A cold heat-exchanger coil hangs from the steel back panel of its case by two upright supports, one at each end. Each must carry the coil's end plate without leading its cold into the case. Datum: the panel's inner face, y = 0 and forward negative; x = 0 on the panel's screw line; z = 0 at the support's foot.

- Panel screws: 4.2 x 13 mm tapping, through 0.8 mm sheet, at z 45 and 145.
- End plate: 1 mm steel, flat against the support at 7.5 mm from x = 0, on the left or the right. Its screws, of the same size, are at y −19, z 20 and 170.
- The coil leans toward the panel at 25° from upright. At z = 200 its fins are 27 mm from the panel.
- Load: 40 N each.
- Condensation is likely; 8,000 a year.

Polypropylene conducts little heat, does not rust and takes tapping screws, so a plain bar does the whole job. It is sawn from flat stock and drilled in a jig.

The section is 15 x 25 mm. The 15 mm puts a flat face 7.5 mm either side of the panel's screws, so one piece serves both ends. The 25 mm leaves 4.3 mm of plastic in front of the holes for the plate's screws. At 200 mm long, the top still clears the leaning fins by 2 mm; about 5 mm more would touch.

All four holes are 3.4 mm and go right through. The panel's screws reach 12.2 mm in, and the plate's screws cross 19 mm from the panel at other heights, so no screw meets another and the cold has no metal path. Each panel screw carries 20 N, or 20 / (4.2 x 12.2) = 0.4 MPa on the plastic.

The model, in OpenSCAD:

```openscad
// Coil rail.

$fn = 96;

BOSS_HOLE = 3.4;
RAIL_W = 15;
RAIL_D = 25;
RAIL_L = 200;
// screws from the plate and, apart, from the back
RAIL_SIDE_Y = 19;
RAIL_SIDE_Z = [20, 170];
RAIL_BACK_Z = [45, 145];

eps = 0.1;

module side_holes() {
    for (z = RAIL_SIDE_Z)
        translate([0, -RAIL_SIDE_Y, z])
            rotate([0, 90, 0])
                cylinder(d = BOSS_HOLE, h = RAIL_W + 2 * eps, center = true);
}

module back_holes() {
    for (z = RAIL_BACK_Z)
        translate([0, eps, z])
            rotate([90, 0, 0])
                cylinder(d = BOSS_HOLE, h = RAIL_D + 2 * eps);
}

difference() {
    translate([-RAIL_W / 2, -RAIL_D, 0])
        cube([RAIL_W, RAIL_D, RAIL_L]);
    side_holes();
    back_holes();
}
```
